Needed: the first gear of a small reducer, fixed to a brushed motor's shaft.

- Shaft: 5 mm round and plain.
- Mating wheel: 32 teeth, module 0.5, 20°, no profile shift, 4 mm wide. Centre distance 12.5 mm; its near face lies 0.5 mm in from the shaft's end.
- 6,000 rpm unloaded, 0.06 N m at full load, 0.12 N m at stall, reversing often.
- The motor is fitted with its pinion already on, through a 13 mm bore in the housing.
- It runs in lithium grease and is never removed from the shaft.
- Volume: 50,000 a year.

Centres of 12.5 mm at module 0.5 make 50 teeth in all, so the pinion has 18. That is just enough to avoid undercut without a profile shift. Its 10 mm tip diameter passes the 13 mm bore with 1.5 mm all round.

It is 5 mm wide, flush with the shaft's end, and so overlaps the 4 mm wheel by 0.5 mm on each side. Small errors in pressing it on then cost no tooth contact. At stall the teeth carry 0.12 / 0.0045 = 27 N.

The shaft has no flat or key, so the pinion is pressed on: the bore is 4.98 mm, 0.02 mm under the shaft. Between bore and tooth roots 1.4 mm of steel remains to hold that fit.

This is the fastest gear, and its teeth meet more often than the wheel's. It is therefore hobbed in 16MnCr5 and case-hardened, and the bore is ground last to hold the press fit.

The model, in FreeCAD:

```python
"""Motor pinion."""

import math
import FreeCAD as App
import Part
from FreeCAD import Vector

FINE_MODULE = 0.5
MOTOR_TEETH = 18
BACKLASH = 0.03  # off each wheel's teeth
PRESSURE_ANGLE = 20
MOTOR_PINION_W = 5
MOTOR_PINION_BORE = 4.98
GEAR_CHAMFER = 0.2


def polar(radius, degrees):
    return Vector(radius * math.cos(math.radians(degrees)), radius * math.sin(math.radians(degrees)), 0)


def tip_diameter(module, teeth, shift):
    return module * (teeth + 2 + 2 * shift)


def gear_outline(module, teeth, shift):
    """Involute teeth, the first on +x."""
    pressure = math.radians(PRESSURE_ANGLE)
    pitch = module * teeth / 2
    base, tip = pitch * math.cos(pressure), tip_diameter(module, teeth, shift) / 2
    root = tip - 2.25 * module
    thickness = module * (math.pi / 2 + 2 * shift * math.tan(pressure)) - BACKLASH

    def half_angle(radius):
        roll = math.acos(min(base / radius, 1))
        return math.degrees(thickness / (2 * pitch) + math.tan(pressure) - pressure - math.tan(roll) + roll)

    def spline(points):
        curve = Part.BSplineCurve()
        curve.interpolate(points)
        return curve.toShape()

    start = max(base, root + 0.3 * module)
    radii = [start + (tip - start) * k / 4 for k in range(5)]
    foot = half_angle(start) + math.degrees(0.08 * module / root)
    edges = []
    for k in range(teeth):
        middle, step = 360 * k / teeth, 360 / teeth
        rising, falling = ([polar(r, middle + side * half_angle(r)) for r in radii] for side in (-1, 1))
        edges += [
            Part.LineSegment(polar(root, middle - foot), rising[0]).toShape(),
            spline(rising),
            Part.Arc(rising[-1], polar(tip, middle), falling[-1]).toShape(),
            spline(falling[::-1]),
            Part.LineSegment(falling[0], polar(root, middle + foot)).toShape(),
            Part.Arc(polar(root, middle + foot), polar(root, middle + step / 2), polar(root, middle + step - foot)).toShape(),
        ]
    return Part.Face(Part.Wire(edges))


def through_bore(diameter, length):
    """A gear's bore, with a lead-in at each end."""
    radius = diameter / 2
    lower = Part.makeCone(radius + GEAR_CHAMFER, radius, GEAR_CHAMFER)
    middle = Part.makeCylinder(radius, length - 2 * GEAR_CHAMFER, Vector(0, 0, GEAR_CHAMFER))
    upper = Part.makeCone(radius, radius + GEAR_CHAMFER, GEAR_CHAMFER, Vector(0, 0, length - GEAR_CHAMFER))
    return lower.multiFuse([middle, upper]).removeSplitter()


module = FINE_MODULE
teeth = MOTOR_TEETH
shift = 0
width = MOTOR_PINION_W
bore = MOTOR_PINION_BORE

gear = gear_outline(module, teeth, shift).extrude(Vector(0, 0, width))
gear = gear.cut(through_bore(bore, width))

result = gear
Part.show(result)
```
